Small gear shafts in a robot's wrist each run in two ball bearings, which share one straight bore. Something must keep the outer rings apart.

- Bore: 31.98 mm.
- Bearings: 15 × 32 × 9 mm, their facing sides 14 mm apart.
- The outer rings offer a flat face from about 26.6 to 31.4 mm diameter.
- Between the bearings the shaft has a 20 mm collar, turning at up to 3,670 rpm, which must not be touched.
- Axial load from the mitre gear: about 350 N at peak.
- The part goes in by hand, after the first bearing.
- Greased room, closed to dust.
- Two shafts per robot, one piece on each: 2,000 a year.

The length is given: 14 mm, with square ends, since they align the outer rings. What remains open is the fit, the bore and the material.

At 31.8 mm outside, the ring has 0.18 mm of play in its bore and drops in by hand, while the bearings are pressed. The 26 mm inside diameter supports almost the full width of the outer rings' faces and still clears the turning collar by 3 mm a side.

Edges are broken by 0.3 mm, so that no burr holds a bearing off its seat. The contact ring is then about 210 mm², and 350 N presses on it with under 2 MPa. C45 turned from bar or tube carries that easily; it is oiled and needs no hardening.

The model, in CadQuery:

```python
"""Bearing spacer."""

import cadquery as cq

outside = 31.8
inside = 26
length = 14
lead = 0.3

# A turned piece along z from 0, every edge chamfered by lead.
result = (
    cq.Workplane("XY")
    .circle(outside / 2)
    .circle(inside / 2)
    .extrude(length)
    .edges("%CIRCLE")
    .chamfer(lead)
)
```
